Between the motor and the gear of a robot joint sits a plate that closes the motor, holds its front bearing and keeps the gear's grease out. Its datum is the face on which the gear's fixed flange is clamped.

- Around it: an aluminium housing bore of 142.01 mm.
- Gear side: the flange touches outside 121 mm diameter. Inside that, a flexing wall stands 1 mm off, with an opening of about 78 mm; the turning cam starts 27.5 mm away.
- Motor side: the motor's aluminium carrier begins 5 mm behind the datum, with a bore of 100.05 mm; the windings begin 8 mm behind.
- Shaft: bearing 45 × 58 × 7 mm, from 0 to 7 mm behind; seal 45 × 55 × 4 mm.
- Twelve M5 screws on 132 mm, the first at 15°, clamp the stack.

The cam may run 0.02 mm off centre at most. The stack warms by up to 40 °C. Volume: 1,500 a year.

With 0.02 mm allowed at the cam, the rim, the spigot and the bearing seat must be true to each other, so the plate is turned. They are made to 142.01, 100.05 and 58 mm, with no nominal play. So the motor is closed warm, and goes cold into a housing heated to 60 °C, whose bore is then 0.12 mm wider. 6061 grows with the aluminium parts around it; a steel plate would gain 0.06 mm of play in the housing over 40 °C. The steel bearing does gain 0.027 mm of play in its 6061 seat, so the warm shaft can sit 0.013 mm off centre, two thirds of what the cam is allowed. The fits at the cam, the gear's bearing and its toothed ring, each with 0.01 mm of play, can add 0.015 mm: 0.028 mm in all, so the seat as drawn misses the 0.02 mm when warm. It must be bored to 57.98 mm, for a bearing with C3 clearance: 0.02 mm tight when cold, it gains only 0.007 mm of play when warm, or 0.004 mm off centre.

The clamped rim is 5 mm thick. A spigot 2 mm deep enters the carrier and stops 1 mm short of the windings. The bearing seats against a lip 1.5 mm thick, which also parts it from the seal.

The seal needs depth that the rim lacks, so a boss of 64 mm rises 6 mm on the gear side. It passes through the 78 mm opening with 7 mm all round and ends well short of the cam. Twelve 5.5 mm holes let the clamping screws through.

The model, in CadQuery:

```python
"""Large end plate. The datum, where the gear's flange is clamped, lies at z = 35; the gear is toward +z, the motor toward -z."""

import cadquery as cq

CLOSE = 0.01
BOND = 0.05  # adhesive gap round stators, rotors and cable tubes
LEAD_IN = 0.5
EDGE = 0.3
CLEARANCE = {2: 2.4, 2.5: 2.9, 3: 3.4, 4: 4.5, 5: 5.5}

# Screws are (thread, length); bearings and seals (bore, outside, width).
seam = 102.5
spigot = 17
flange_t = 8  # output flange
gear_d, gear_pcd, gear_screws, gear_screw, hat_t = 142, 132, 12, (5, 50), 3.5
spline_w = 14
output_bearing_w = 24.5
end_plate_t, pilot = 5, 2
stator_d = 100
front_bearing = (45, 58, 7)  # 6809-2RS
shaft_seal = (45, 55, 4)

# The levels of the stack
recess = spigot + 0.5
floor = seam - recess
gear_bore = gear_d + CLOSE
gear_face = floor - flange_t
spline_back = gear_face - spline_w
bearing_back = spline_back - output_bearing_w
hat_back = bearing_back - hat_t
plate_back = hat_back - end_plate_t
motor_front = plate_back - pilot
stator_seat = stator_d + BOND
seal_seat = motor_front + front_bearing[2] + 1.5

_, pocket, wide = front_bearing
_, seal, deep = shaft_seal
web, boss, top = min(pocket, seal) - 1.8, pocket + 6, seal_seat + deep + 0.5

# Its rim lies in the bore that holds the output bearing
plate = (
    cq.Workplane("XY", origin=(0, 0, plate_back))
    .circle(gear_bore / 2)
    .extrude(end_plate_t)
    .faces(">Z").edges().chamfer(EDGE)
    .faces("<Z").edges().chamfer(LEAD_IN)
)

# it centres the front bearing, and by its spigot the carrier.
plate = plate.union(
    cq.Workplane("XY", origin=(0, 0, motor_front)).circle(stator_seat / 2).extrude(pilot)
).union(
    cq.Workplane("XY", origin=(0, 0, hat_back)).circle(boss / 2).extrude(top - hat_back)
)

# Bearing pocket, web and seal seat
plate = (
    plate
    .cut(cq.Workplane("XY", origin=(0, 0, motor_front)).circle(web / 2).extrude(top - motor_front))
    .cut(cq.Workplane("XY", origin=(0, 0, motor_front)).circle(pocket / 2).extrude(wide))
    .cut(cq.Workplane("XY", origin=(0, 0, seal_seat)).circle(seal / 2).extrude(top - seal_seat))
    .faces(">Z").edges().chamfer(LEAD_IN)
    .faces("<Z").edges().chamfer(EDGE)
)

# Gear screws
gear_holes = (
    cq.Workplane("XY", origin=(0, 0, plate_back))
    .polarArray(gear_pcd / 2, 180 / gear_screws, 360, gear_screws)
    .circle(CLEARANCE[gear_screw[0]] / 2)
    .extrude(end_plate_t)
)

result = plate.cut(gear_holes)
```
